On top of a sewing head, two needle threads pass from the moving needle bar over the front edge and down the face. They need a fixed guide that keeps them off the painted casting. Its foot stands 12 mm deep in a vertical socket in the casting's roof, 3.1 mm across, with an M3 set screw from the left 5 mm above the foot's end. Measured from the centre of that end, the threads cross 7 and 25 mm to the right, and should turn over at a height of about 23 mm. The head's front bulges to 13 mm in front of the socket. Together the threads pull with up to 5 N, and they run all day. 300 are needed each year.

A bent wire does the whole job: it is its own post, arm and rail. I use 3 mm stainless 420, which fills the socket. As supplied it is soft, and the running thread would groove it. So it is bent first, then hardened and tempered to about 50 HRC, and polished where the threads run.

The wire rises 23 mm from its foot, goes 14.3 mm forward, and then runs 32 mm to the right. Its front surface is 15.8 mm ahead of the socket, so the threads clear the bulge by nearly 3 mm. The bends have a 5 mm radius at the centre line. The straight part of the rail therefore starts 5 mm from the post, before the first thread at 7 mm, and it runs 7 mm past the second.

The threads pull on average 24 mm from the point where the wire leaves the roof. 5 N × 24 mm over 2.65 mm³ is 45 MPa, far from bending it.

The model, in CadQuery:

```python
"""Top guide. The origin lies 16 mm to the right of the centre of the foot's end, 30 mm behind it and 323 mm below it; x points right, y back and z up."""

import cadquery as cq

TOP_GUIDE = (-44.3, 346)
TOP_GUIDE_FOOT = (-16, -30, 323)


def bent_wire(d, radius, *route):
    line = cq.Wire.makePolygon([cq.Vector(*point) for point in route]).fillet(radius)
    return cq.Workplane("XY", origin=route[0]).circle(d / 2).sweep(line)


x, y, _ = TOP_GUIDE_FOOT

result = bent_wire(3, 5, TOP_GUIDE_FOOT, (x, y, TOP_GUIDE[1]), (x, *TOP_GUIDE), (-x, *TOP_GUIDE))
```
